- Hinge pin at the foot of a toy crane's boom, which swings through 50° by hand.
- Datum: the toy's middle plane.
- Two zinc lugs, from 12.1 to 14.4 mm each side, with 2.5 mm holes in line.
- The boom's two plastic eyes lie between them, from 8.1 to 11.8 mm each side, with 2.65 mm holes. They turn on the pin with as little play as possible.
- On one side the cab's wall stands 17 mm from the middle, so the pin can only enter from the other. There the bodywork comes within 3.5 mm of the pin's axis.
- Load is up to about 28 N while the boom is being moved, shared by the two eyes. It must never work its way out in a child's hands.
- Yearly quantity: 50,000.

Each eye puts 14 N on the pin about 3.3 mm from the middle of its lug. That is 46 N·mm on a 2.5 mm section, or 30 MPa, so soft cold-heading steel is ample. Nickel plating keeps it from rusting.

The pin is headed from wire, which suits a plain shank with one small head. The shank is 2.52 mm, a light press in the lugs, and leaves 0.13 mm of play in the boom's eyes. It is 28.8 mm long, so it ends flush with the far lug and stays clear of the cab.

The head is 4 mm across and 0.8 mm high with a bevelled edge. It stops the pin at full depth and keeps 1.5 mm from the bodywork. The tip is chamfered to find the second lug. A short knurl rolled under the head bites into the first lug and holds the pin there.

CAD program (FreeCAD, mm):

```python
"""Foot pin, drawn upright along z: z = 0 is the underside of its head, 14.4 from the toy's middle plane."""

import FreeCAD as App
import Part
from FreeCAD import Vector

TIGHT = 0.02  # a pin's rolled knurl stands 0.1 over its hole; the whole shank is drawn TIGHT over it
PIN_HEAD_H, FOOT_PIN, FOOT_PIN_HEAD = 0.8, 2.5, 4
FOOT_LUG = 14.4


def pin_profile(length, d, head):
    r = (d + TIGHT) / 2
    return [
        (0, -length),
        (r - 0.2, -length),
        (r, 0.4 - length),
        (r, 0),
        (head / 2, 0),
        (head / 2, PIN_HEAD_H - 0.4),
        (head / 2 - 0.5, PIN_HEAD_H),
        (0, PIN_HEAD_H),
    ]


def make_pin(*sizes):
    points = [Vector(x, 0, z) for x, z in pin_profile(*sizes)]
    face = Part.Face(Part.makePolygon(points + points[:1]))
    return face.revolve(Vector(0, 0, 0), Vector(0, 0, 1), 360)


result = make_pin(2 * FOOT_LUG, FOOT_PIN, FOOT_PIN_HEAD)
Part.show(result)
```
